- Hangs one corner of a drone's tank rails from the bulkhead above.
- Heights are from the ground; distances out are from the bulkhead's outer face.
- Bulkhead: one M4 bolt at height 478.
- Rail: flat top at height 412.5, one M4 bolt 18 mm out, below the first with no offset sideways.
- A 22 mm leg stands beside it: its flank is 9 mm from the bolts' line.
- The full tank weighs 11 kg. Its middle lies 36 mm ahead of the midpoint between the front and rear hangers, whose rail bolts are 266 mm apart; a 2 g landing puts 69 N on each front hanger and 39 N on each rear one if the legs take none of it.
- Outdoors, in spray.
- 2,000 a year, four on each aircraft.

Two bolts at right angles call for a simple angle. I cut it from 2 mm 5052-H32, fold it once and anodise it.

Strap and foot are 15 mm wide, which leaves 1.5 mm between the foot and the leg. The strap ends 8 mm above the upper bolt with rounded corners. The foot lies on the rail and runs 6 mm past its bolt.

The worst place is the strap just above the fold. If the rail gave no help, the 69 N on a front hanger at 17 mm would bend it with 1.17 N m, or 117 MPa. The sheet yields at 193. In 1.5 mm sheet the strap would reach 212 MPa, a tenth over, and could stay bent after such a landing. In practice the rail's flat top keeps the foot from tilting and lowers these figures, but I haven't worked out by how much.

CAD program (build123d, mm):

```python
"""Hanger. Carries a side rail from the bulkhead; y is the height, z = 0 the face on the bulkhead."""

from build123d import *

CLEAR = {3: 3.4, 4: 4.5}  # clearance holes by thread


def rod(start, way, diameter, length):
    """A round bar from start along way, to cut or add a hole or boss that runs in any direction."""
    return Solid.make_cylinder(diameter / 2, length, Plane(start, z_dir=way))


def outline(corners, plane=Plane.XY):
    """A sketch from corners (x, y), or (x, y, radius) where one is rounded."""
    points = [c[:2] for c in corners]
    clockwise = sum(x0 * y1 - x1 * y0 for (x0, y0), (x1, y1) in zip(points, points[1:] + points[:1])) < 0
    with BuildSketch(plane) as sketch:
        Polygon(*(points[::-1] if clockwise else points), align=None)
        for x, y, radius in [c for c in corners if len(c) == 3]:
            fillet(sketch.vertices().sort_by_distance((x, y, 0))[0], radius)
    return sketch.sketch


def prism(corners, z0, z1, draft=0.0, plane=Plane.XY):
    """An outline drawn at z0 and extruded to z1, narrowing by the draft angle."""
    face = outline(corners, plane.offset(z0)).face()
    with BuildPart() as body:
        extrude(face if face.normal_at().dot(plane.z_dir) * (z1 - z0) > 0 else -face, amount=abs(z1 - z0), taper=draft)
    return body.part


def bend(edge, width, angle, thickness):
    """A bend of inner radius one thickness. edge lies on the sheet's underside, its x pointing off the sheet; a positive angle folds up. Gives the bend and the plane on which the sheet goes on."""
    pivot = Axis(edge.from_local_coords((0, 0, 2 * thickness if angle > 0 else -thickness)), edge.y_dir * (-1 if angle > 0 else 1))
    section = Face(Wire.make_polygon([edge.from_local_coords((0, s * width / 2, z)) for s, z in ((-1, 0), (1, 0), (1, thickness), (-1, thickness))]))
    origin, ahead, above = [Vector(Vertex(edge.from_local_coords(p)).rotate(pivot, abs(angle))) for p in ((0, 0, 0), (1, 0, 0), (0, 0, 1))]
    return Solid.revolve(section, abs(angle), pivot), Plane(origin, ahead - origin, above - origin)


def flange(edge, width, angle, length, thickness, holes=(), corner=4):
    """A bend with a flat of that length beyond it; holes are (x, y, diameter) on the flat."""
    arc, flat = bend(edge, width, angle, thickness)
    leg = prism([(0, -width / 2), (length, -width / 2, corner), (length, width / 2, corner), (0, width / 2)], 0, thickness, plane=flat)
    with BuildPart() as folded:
        add([arc, leg])
        for x, y, diameter in holes:
            add(rod(flat.from_local_coords((x, y, 0)), flat.z_dir, diameter, thickness), mode=Mode.SUBTRACT)
    return folded.part


SHEET = 1.5  # of the rail
HANGER_T = 2  # 1.5 could stay bent after a hard landing
WEB_Y = 115  # outer face of a bulkhead
RAIL_PLAY = 3
HANGER_W = 15
HANGER_BOLT_Z = 478
HANGER_BOLT_Y = 133
TANK_TOP = 408
RAIL_OVER = TANK_TOP + RAIL_PLAY + SHEET

low, top = RAIL_OVER + 2 * HANGER_T, HANGER_BOLT_Z + 8
strap = prism([(-HANGER_W / 2, low), (HANGER_W / 2, low), (HANGER_W / 2, top, 4), (-HANGER_W / 2, top, 4)], 0, HANGER_T)
toe = flange(Plane((0, low, 0), (0, -1, 0), (0, 0, 1)), HANGER_W, 90, 20, HANGER_T, [(HANGER_BOLT_Y - WEB_Y - 2 * HANGER_T, 0, CLEAR[4])])
with BuildPart() as hanger:
    add([strap, toe])
    with Locations((0, HANGER_BOLT_Z)):
        Hole(CLEAR[4] / 2)

result = hanger.part
```
